This is a side member of a half frame under an extending table; 120 are needed a year. Measure from its inner face (x = 0, outward positive), the split (y = 0) and the frame's lower edge (z = 0). The frame is 100 mm high.

At the far corner an end rail 22 mm thick lies at y = 308 to 330 (from 322 below z = 40) and reaches x = 14. A bearer 40 mm high sits at the bottom, with a tenon at y = 252 to 322 that also reaches x = 14; a 10 mm radius at the tenon's root widens it to y = 246.4 at x = 0. Both are glued. A 30 mm corner block is screwed on at y = 293, z = 60, with one 4 × 45 screw.

A button's tongue, 30 wide and 8 thick, enters 7 mm at y = 110 with its upper face at z = 90, and slides along y with the seasons. At the split a cover strip fills y = 2 to 9 and is held by two 4 × 35 screws at z = 25 and 75.

A knock on a leg twists the bearer by 125 Nm, shared with the other side and the rail. The outer face is on show.

The outer face is seen, so this is walnut, 22 mm thick and 100 high, with the grain along its length. It is sawn to length and routed on the inner face only.

It runs from y = 9, where the cover strip seats, to y = 330. One housing 14 mm deep takes both the rail's end and the bearer's tenon. The remaining 8 mm laps over them, so no end grain shows at the side. The housing starts at y = 240, 12 mm short of the tenon, so its 6 mm corner radius, which ends at y = 246, stays clear of the tenon's square edge, by 0.4 mm at the widened root. A larger cutter would need a longer housing.

The button slot is 50 × 10 mm and 11 deep. Its upper side is at z = 90, where the tongue pulls, and a 30 mm tongue can slide 5 mm either way before its corners meet the round ends.

The end is drilled in a jig for the strip's screws, on the middle of the thickness.

CAD program (CadQuery, mm):

```python
"""Right apron."""

import cadquery as cq

FRAME_Y = 330
APRON_H = 100
APRON_T = 22
LAP = 8
APRON_GAP = 2
REBATE = APRON_T - LAP
INNER_Y = FRAME_Y - APRON_T
STRIP_W = 18
STRIP_WEB, STRIP_SCREW_Z = STRIP_W / 2 - APRON_GAP, (25, 75)  # the strip's web is screwed to the right apron's end
BEARER_T = 40
STUB_W = 70
HOUSING_R = 6
STUB_Y = FRAME_Y - LAP - STUB_W
HOUSING_Y = STUB_Y - 2 * HOUSING_R
BLOCK_W = 30
BLOCK_SCREW_Z = (20, 40)
BUTTON_T = 18
TONGUE_T = 8
SLOT_L, SLOT_W, SLOT_DEPTH = 50, 10, 11
SLOT_DROP = BUTTON_T - TONGUE_T + SLOT_W / 2
APRON_BUTTON_Y = 110
SHORT_SCREW = (4, 35)
BLOCK_SCREW = (4, 45)
PILOT = {3: 2.1, 4: 2.8, 5: 3.5, 10: 7}


def pilot_depth(screw, through):
    """A pilot hole ends 1 beyond the tip of a screw that has passed through so much."""
    return screw[1] - through + 1


def side_apron(start, screw_z):
    """Origin: inner face, lower edge, at the split."""
    blank = cq.Workplane("XY", origin=(0, start, 0)).box(APRON_T, FRAME_Y - start, APRON_H, centered=False)
    housing = (
        cq.Workplane("YZ")
        .moveTo(HOUSING_Y, 0)
        .lineTo(FRAME_Y, 0)
        .lineTo(FRAME_Y, APRON_H)
        .lineTo(INNER_Y, APRON_H)
        .lineTo(INNER_Y, BEARER_T)
        .lineTo(HOUSING_Y + HOUSING_R, BEARER_T)
        .tangentArcPoint((HOUSING_Y, BEARER_T - HOUSING_R), relative=False)
        .close()
        .extrude(REBATE)
    )
    slot = (
        cq.Workplane("YZ")
        .center(APRON_BUTTON_Y, APRON_H - SLOT_DROP)
        .slot2D(SLOT_L, SLOT_W)
        .extrude(SLOT_DEPTH)
    )
    block_pilot = (
        cq.Workplane("YZ")
        .center(INNER_Y - BLOCK_W / 2, BEARER_T + screw_z)
        .circle(PILOT[BLOCK_SCREW[0]] / 2)
        .extrude(pilot_depth(BLOCK_SCREW, BLOCK_W))
    )
    return blank.cut(housing).cut(slot).cut(block_pilot)


strip_pilots = (
    cq.Workplane("XZ", origin=(0, STRIP_W / 2, 0))
    .pushPoints([(APRON_T / 2, z) for z in STRIP_SCREW_Z])
    .circle(PILOT[SHORT_SCREW[0]] / 2)
    .extrude(-pilot_depth(SHORT_SCREW, STRIP_WEB))
)

result = side_apron(STRIP_W / 2, BLOCK_SCREW_Z[0]).cut(strip_pilots)
```
